- Lower cover of a drone's body; keeps spray off the electronics and comes off for service with the legs still on.
- Datum: body centre in the arms' plane; nose toward −y, z up, mm.
- Upper cover meets it at z = 0: 212 wide, 276 over the shoulders, tail at y 235. The fixed nose meets it near y −168.
- Fixing: deck underside at z −20.5, M3 threads at (±118, ±55).
- Four 34 mm eight-sided arms leave at 45°. Each front arm carries a 35 mm leg column, 190 from the centre, leaning outward.
- Inside, screw heads reach z −89.
- Through the floor: 8 mm payload posts at (±25, ±90), ending at z −94.5; 6 mm drain tubes at (0, ±96); an M12 socket with an M16 panel thread at (0, −122).
- A 36 × 20 height sensor looks down at (0, 120) through a 30 × 13 eye. Sensor and socket are fixed in the cover; leads of about 40 and 60 mm tie them to the power board, which stays on the craft.
- Warm air leaves under the tail.
- Carries no payload. −20 to 55 °C, 100 a year.

The cover should lift straight off, and that also suits a mould that opens straight. I mould it in PC-ABS with a 2.4 mm wall, 1° of draft and 1.2 mm inside radii.

Its floor lies at z −94, which clears the screw heads inside and stops 0.5 mm short of the payload posts' ends. A payload plate therefore bears on the posts and not on the shell. It has to come off before the cover does.

All four arm openings run up to the joint edge. The front ones are deeper and take in the leg columns, so the shell drops away past legs that lean outward. The front edge leans 2.5° to slide past the nose.

The leads of the height sensor and the socket also tie the cover to the craft. At 40 and 60 mm they would run almost straight, and stop it before a hand could reach their plugs, which lie 84 mm below its top edge. So I ask the wiring's designer to make both 150 mm long. With 60 mm of that spent sideways, the cover comes down √(150² − 60²) = 137 mm, or some 130 round the edge of the power board. That leaves about 45 mm above the cover's edge for a hand to unplug them. On closing, the slack is folded on the floor in front of and behind the board, not under it, where the screw heads leave only 2.6 mm.

A lip 2.8 mm high laps into the upper cover. Four bosses reach the deck, with the screw heads sunk in wells. A low rib frames the height sensor. Five 60 × 4 mm slots under the tail let air out, and four 4 mm holes drain whatever gets in.

CAD program (build123d, mm):

```python
"""Belly shell."""

import functools
import math
from build123d import *

FOLD_R = 362  # fold pins
ARM_ANGLES = (225, 315, 45, 135)  # front left, front right, rear right, rear left, as seen from the front
ENDS = ("front", "front", "rear", "rear")
M3_HOLE = 3.4
PRINT_GAP = 0.3
ARM = 34  # across the flats of the eight-cornered section
ARM_BEVEL = 8
ROOT_R = 128  # inner end of the arm root
ROOT_BLOCK = (36, 44, 35)  # the part between the centre plates
ROOT_BEVEL_R = 186  # where the bevels run out
PLATE_T = 3
DECK_GAP = ROOT_BLOCK[2]
LOWER_PLATE_Z = -DECK_GAP / 2 - PLATE_T
TRAY_POST_LENGTH, POST_D = 45, 8
TRAY_TOP = LOWER_PLATE_Z - TRAY_POST_LENGTH
PAYLOAD_X = 25
PAYLOAD_POSTS = [(x, y) for x in (-PAYLOAD_X, PAYLOAD_X) for y in (-90, 90)]  # they reach through the belly
PAYLOAD_SOCKET_Y, PAYLOAD_SOCKET = -122, (16, 20, 4, 15)  # M12, IEC 61076-2-101: panel thread, flange, its height, tail
SHELL_SCREWS = [(x, y) for x in (-118, 118) for y in (-55, 55)]
MOULD_WALL = 2.4
SHELL_CORNER, COVE_Y = MOULD_WALL / 2, 158  # radius in the shells' inside corners, and how far it runs along under a shoulder
RIB_ROOT = 0.6  # radius at the ribs, bosses and laps of all mouldings
DRAFT, SHUT_OFF = 1, 2.5  # on walls, and where the mould's halves slide shut
TOP, BOTTOM, SIDE, SHOULDER_X = 109, -94, 106, 137
NOSE_Y, NOSE_SEAM, TAIL_Y = -285, -171, 235
TIP_TOP = (31, NOSE_Y, 26)
BEVEL_TOP, BEVEL_LOW = (37, -281, 29), (37, -281, -30)
CHEEK_TOP, CHEEK_LOW = (75, -245, 38), (75, -245, -37)
JAW_TOP, JAW_LOW = (102, -180, 48), (102, -180, -45)
BROW, TEMPLE, DECK = (45, -165, TOP), (81, -163, 94), (76, -125, TOP)
KEEL, BILGE = (35, -150, BOTTOM), (77, -140, -87)
FLANK_TOP, FLANK_LOW = (SIDE, 0, 46), (SIDE, 0, -60)
STERN_TOP, STERN_LOW = (48, TAIL_Y, 38), (48, TAIL_Y, -35)
QUARTER_TOP, QUARTER_LOW = (SIDE, 168, 44), (SIDE, 168, -48)
NAPE, HEEL = (52, 152, TOP), (45, 150, BOTTOM)
SHOULDER = [(SIDE, 40), (SHOULDER_X, 24), (SHOULDER_X + 1.1, 0), (SHOULDER_X, -25), (125, -53), (SIDE, -53)]
SHOULDER_R, SHOULDER_Y = 190, 167
LEG_NOTCH = ((161, 21.5, 4), (182, 19.5, -56))  # for a front arm with its leg: from the radius, half width, at the height
LIP_H = 5
LAP_H, LAP_PLAY = 2.8, 0.15  # half the wall of one moulding reaches into the next
BOSS_D = 10
WELL_D = 6.5
WELL_FLOOR = 2.8
RANGER = (36, 20, 14)  # height sensor
RANGER_Y, RANGER_EYE = 120, (30, 13)
EXHAUST, EXHAUST_Y, EXHAUST_PITCH, EXHAUST_SLOTS = (60, 4), 195, 9, 5  # under the tail
DRAIN_D, DRAIN_PITCH = 4, (50, 280)  # let out dew and spray
BAY_WALL = 2
BAY_DRAINS, DRAIN_TUBE = [(0, -96), (0, 96)], (4, 6)  # they lead out through the belly, before and behind the power board
PACK_Z = TRAY_TOP + BAY_WALL
PACK = (70, 254, TOP - PACK_Z)
RIB = 1.6
LOW = (Align.CENTER, Align.CENTER, Align.MIN)


def outline(corners, plane=Plane.XY):
    """A sketch through corners (x, y), or (x, y, radius) where a corner is rounded."""
    points = [c[:2] for c in corners]
    if sum(a[0] * b[1] - a[1] * b[0] for a, b in zip(points, points[1:] + points[:1])) < 0:
        points.reverse()
    with BuildSketch(plane) as sketch:
        Polygon(*points, align=None)
        for x, y, radius in (c for c in corners if len(c) == 3):
            fillet(sketch.vertices().sort_by_distance((x, y, 0))[0], radius)
    return sketch.sketch


def both_sides(half):
    """The corners of a symmetric outline, from those on its +x side."""
    return [*half, *((-c[0], *c[1:]) for c in reversed(half) if c[0])]


def sharp_edges(part, inside=True):
    """The edges at which two faces of a solid meet in an inside corner, or else in an outside one."""
    normals = {}
    for face in part.faces():
        for edge in face.edges():
            normals.setdefault(edge, []).append(face.normal_at(edge @ 0.5))
    corners = [(edge, *pair) for edge, pair in normals.items() if len(pair) == 2 and pair[0].get_angle(pair[1]) > 15]
    return ShapeList(edge for edge, a, b in corners if part.is_inside(edge @ 0.5 + 0.05 * (a - b).normalized()) == inside)


def lap_edges(part, seat, tip):
    """The root and the tip of a lap, which rises or sinks from a level face at the height seat."""
    ring, end = (part.faces().filter_by(Plane.XY).filter_by_position(Axis.Z, z - 0.01, z + 0.01)[0] for z in (seat, tip))
    return ring.inner_wires().edges() + end.outer_wire().edges()


def toward(origin, direction):
    """A place whose z axis has that direction: the mouth of a hole, or the seat of a screw."""
    return Plane(origin=origin, z_dir=direction).location


def on_circle(diameter, angles):
    return [(diameter / 2 * math.cos(math.radians(a)), diameter / 2 * math.sin(math.radians(a))) for a in angles]


def pins(places, d, length, draft=DRAFT):
    """Cones that widen from d along each place's z axis."""
    with BuildPart() as cones:
        with Locations(*places):
            Cone(d / 2, d / 2 + length * math.tan(math.radians(draft)), length, align=LOW)
    return cones.part


def over_and_under(half):
    return [*half, *((c[0], -c[1], *c[2:]) for c in reversed(half))]


def facet(a, b, c):
    """The plane through three corners, facing outward. "x" or "y" in place of the third lets it run along that axis."""
    a, b = Vector(a), Vector(b)
    normal = (b - a).cross({"x": Vector(1, 0, 0), "y": Vector(0, 1, 0), "z": Vector(0, 0, 1)}[c] if isinstance(c, str) else Vector(c) - a).normalized()
    return Plane(origin=a, z_dir=normal if normal.dot(a) > 0 else -normal)


def drafted(corner, angle, draft):
    """An upright facet through a corner, facing that angle, as two that lean in from the parting at z = 0."""
    return [Plane(Pos(corner[0], corner[1], 0) * Rot(0, 0, angle) * Rot(0, 90 - up * draft, 0)) for up in (1, -1)]


QUARTER_ANGLE = math.degrees(math.atan2(QUARTER_TOP[0] - STERN_TOP[0], STERN_TOP[1] - QUARTER_TOP[1]))
HOOD, NOSE_CHEEK, NOSE_JAW = facet(TIP_TOP, BROW, "x"), facet(BEVEL_TOP, CHEEK_TOP, "z"), facet(CHEEK_TOP, JAW_TOP, "z")
HULL_FACETS = [
    facet(TIP_TOP, BEVEL_TOP, "z"), NOSE_CHEEK, NOSE_JAW,
    HOOD, facet(BEVEL_TOP, BROW, CHEEK_TOP), facet(CHEEK_TOP, TEMPLE, JAW_TOP), facet(BROW, TEMPLE, DECK), facet(DECK, FLANK_TOP, "y"),
    facet(BEVEL_LOW, KEEL, "x"), facet(BEVEL_LOW, KEEL, CHEEK_LOW), facet(CHEEK_LOW, BILGE, JAW_LOW), facet(KEEL, BILGE, "y"), facet(BILGE, FLANK_LOW, "y"),
    *drafted(FLANK_TOP, 0, DRAFT), *drafted(QUARTER_TOP, QUARTER_ANGLE, DRAFT), *drafted(STERN_TOP, 90, DRAFT),
    facet(STERN_TOP, NAPE, "x"), facet(STERN_TOP, NAPE, QUARTER_TOP), facet(STERN_LOW, HEEL, "x"), facet(STERN_LOW, HEEL, QUARTER_LOW),
]
SHOULDER_FACETS = [facet((a[0], 0, a[1]), (b[0], 0, b[1]), "y") for a, b in zip(SHOULDER, SHOULDER[1:])] + [plane for a in (-45, 45) for plane in drafted(on_circle(2 * SHOULDER_R, [a])[0], a, SHUT_OFF)]
HULL_BLOCKS = [((0, NOSE_Y, BOTTOM), (2 * SIDE, 2 * TAIL_Y, TOP), HULL_FACETS), ((PACK[0], -SHOULDER_Y, BOTTOM), (2 * SIDE, SHOULDER_Y, TOP / 2), SHOULDER_FACETS)]


def faceted(low, high, facets, wall):
    """The +x half of a block, cut back to each facet and then by wall."""
    with BuildPart() as half:
        with Locations((low[0], low[1] + wall, low[2] + wall)):
            Box(high[0] - low[0] - wall, high[1] - low[1] - 2 * wall, high[2] - low[2] - 2 * wall, align=Align.MIN)
        for plane in facets:
            split(bisect_by=plane.offset(-wall), keep=Keep.BOTTOM)
    return half.part


@functools.cache
def hull(wall=0):
    """The fuselage as one solid; with a wall, the room inside it."""
    with BuildPart() as body:
        for block in HULL_BLOCKS:
            add(faceted(*block, wall))
        mirror(about=Plane.YZ)
    return body.part


@functools.cache
def shell_skin(up):
    """The fuselage above (up = 1) or below the parting, with a radius where the shoulders leave the flanks."""
    with BuildPart() as skin:
        add(hull())
        split(bisect_by=Plane.XY, keep=Keep.TOP if up > 0 else Keep.BOTTOM)
        roots = sharp_edges(skin.part).filter_by(lambda edge: edge.length > ARM_BEVEL)
        fillet(roots if up > 0 else roots - roots.filter_by(Axis.Y), SHELL_CORNER)
        if up < 0:
            x, _, z = roots.filter_by(Axis.Y).sort_by(Axis.X)[-1].center()
            reach = 2 * SHELL_CORNER
            cove = [(x, z, SHELL_CORNER), (x + reach, z), (x, z + reach), (x - reach, z), (x - reach * math.tan(math.radians(DRAFT)), z - reach)]
            for side in (-1, 1):
                extrude(outline([(side * c[0], *c[1:]) for c in cove], Plane.XZ), COVE_Y, both=True)
    return skin.part


@functools.cache
def shell_room(up):
    """The room inside the top or the belly shell, with all its corners rounded."""
    with BuildPart() as room:
        for low, high, facets in HULL_BLOCKS:
            with BuildPart():
                add(faceted(low, high, [plane for plane in facets if up * plane.z_dir.Z > -0.001], MOULD_WALL + SHELL_CORNER))
                offset(amount=SHELL_CORNER, kind=Kind.ARC)
        split(bisect_by=Plane.YZ, keep=Keep.TOP)
        mirror(about=Plane.YZ)
    return room.part


def slab(y0=2 * NOSE_Y, y1=2 * TAIL_Y, z0=2 * BOTTOM, z1=2 * TOP):
    with BuildPart() as block:
        with Locations((0, (y0 + y1) / 2, (z0 + z1) / 2)):
            Box(4 * SIDE, y1 - y0, z1 - z0)
    return block.part


def behind_seam(z0=2 * BOTTOM, z1=2 * TOP, lean=SHUT_OFF):
    """All that lies behind the nose's seam. It leans forward from the parting, so that top and belly come off past the nose."""
    seam = [(NOSE_SEAM + (TOP - abs(z)) * math.tan(math.radians(lean)), z) for z in sorted({z0, 0, z1})]
    with BuildPart() as block:
        extrude(outline([*seam, (2 * TAIL_Y, z1), (2 * TAIL_Y, z0)], Plane.YZ), 2 * SIDE, both=True)
    return block.part


def shell_seats(up, floor=0):
    return [toward((x, y, up * (DECK_GAP / 2 + PLATE_T + floor)), (0, 0, up)) for x, y in SHELL_SCREWS]


def screw_wells(up):
    return pins(shell_seats(up, WELL_FLOOR), WELL_D, TOP / 2)


def arm_opening(up, with_leg):
    """In an arm's coordinates; it narrows away from the parting."""
    half = ARM / 2 + PRINT_GAP
    with BuildPart() as opening:
        if with_leg:
            loft([outline(over_and_under([(r, w - ARM_BEVEL), (r + ARM_BEVEL, w), (FOLD_R, w)]), Plane.XY.offset(z)) for r, w, z in LEG_NOTCH])
        else:
            flat = half - ARM_BEVEL
            extrude(outline(both_sides([(half + 1, -up * half), (half, up * flat), (flat, up * half)]), Plane.YZ.offset(ROOT_R + ROOT_BLOCK[0])), FOLD_R / 2, dir=(1, 0, 0))
            extrude(outline(both_sides([(half + 1.3, -up * half), (half, up * half)]), Plane.YZ.offset(ROOT_R + ROOT_BLOCK[0])), ROOT_BEVEL_R - ROOT_R - ROOT_BLOCK[0], dir=(1, 0, 0))
    return opening.part


def half_shell(up):
    """The top (up = 1) or the belly shell, with its lap, its screw bosses and its openings for the arms."""
    lap_start, lap_h = (NOSE_SEAM - LIP_H, LAP_H + LAP_PLAY) if up > 0 else (NOSE_SEAM + 2 * LIP_H, LAP_H)
    lap = section(hull((MOULD_WALL - up * LAP_PLAY) / 2) & slab(y0=lap_start), Plane.XY)
    with BuildPart() as shell:
        add(shell_skin(up))
        extrude(lap, lap_h, dir=(0, 0, 1), mode=Mode.SUBTRACT if up > 0 else Mode.ADD)
        fillet(lap_edges(shell.part, 0, lap_h), RIB_ROOT)
        add(shell_room(up), mode=Mode.SUBTRACT)
        add(behind_seam(), mode=Mode.INTERSECT)
        add(pins(shell_seats(up), BOSS_D, TOP / 2) & hull(MOULD_WALL / 2))
        fillet(sharp_edges(shell.part).filter_by(lambda edge: abs(abs(edge.center().Y) - SHELL_SCREWS[-1][1]) < BOSS_D), RIB_ROOT)
        add(screw_wells(up), mode=Mode.SUBTRACT)
        with Locations(*shell_seats(up)):
            Hole(M3_HOLE / 2, WELL_FLOOR)
        for angle, end in zip(ARM_ANGLES, ENDS):
            add(Rot(0, 0, angle) * arm_opening(up, up < 0 and end == "front"), mode=Mode.SUBTRACT)
    return shell.part


with BuildPart() as shell:
    add(half_shell(-1))
    for places, d in ((PAYLOAD_POSTS, POST_D + 1), (BAY_DRAINS, DRAIN_TUBE[1] + 2), ([(0, PAYLOAD_SOCKET_Y)], PAYLOAD_SOCKET[0] + 0.2)):
        with Locations(*[(x, y, BOTTOM) for x, y in places]):
            Hole(d / 2, MOULD_WALL)
    with BuildSketch(Plane.XY.offset(BOTTOM + MOULD_WALL)):
        with Locations((0, RANGER_Y)):
            RectangleRounded(RANGER[0] + PRINT_GAP + 2 * RIB, RANGER[1] + PRINT_GAP + 2 * RIB, RIB)
            RectangleRounded(RANGER[0] + PRINT_GAP, RANGER[1] + PRINT_GAP, PRINT_GAP, mode=Mode.SUBTRACT)
    extrude(amount=LAP_H)
    floor = shell.faces().filter_by(Plane.XY).filter_by_position(Axis.Z, BOTTOM + 1, BOTTOM + MOULD_WALL + 1).sort_by(SortBy.AREA)[-1]
    fillet(floor.inner_wires().sort_by(SortBy.LENGTH)[-1].edges(), RIB_ROOT)
    with BuildSketch(Plane.XY.offset(BOTTOM)):
        with Locations((0, RANGER_Y)):
            SlotOverall(RANGER_EYE[0] + 1, RANGER_EYE[1] + 1)
        with Locations((0, EXHAUST_Y)):
            with GridLocations(0, EXHAUST_PITCH, 1, EXHAUST_SLOTS):
                Rectangle(*EXHAUST)
        with GridLocations(*DRAIN_PITCH, 2, 2):
            Circle(DRAIN_D / 2)
    extrude(amount=-BOTTOM * 0.7, mode=Mode.SUBTRACT)

result = shell.part
```
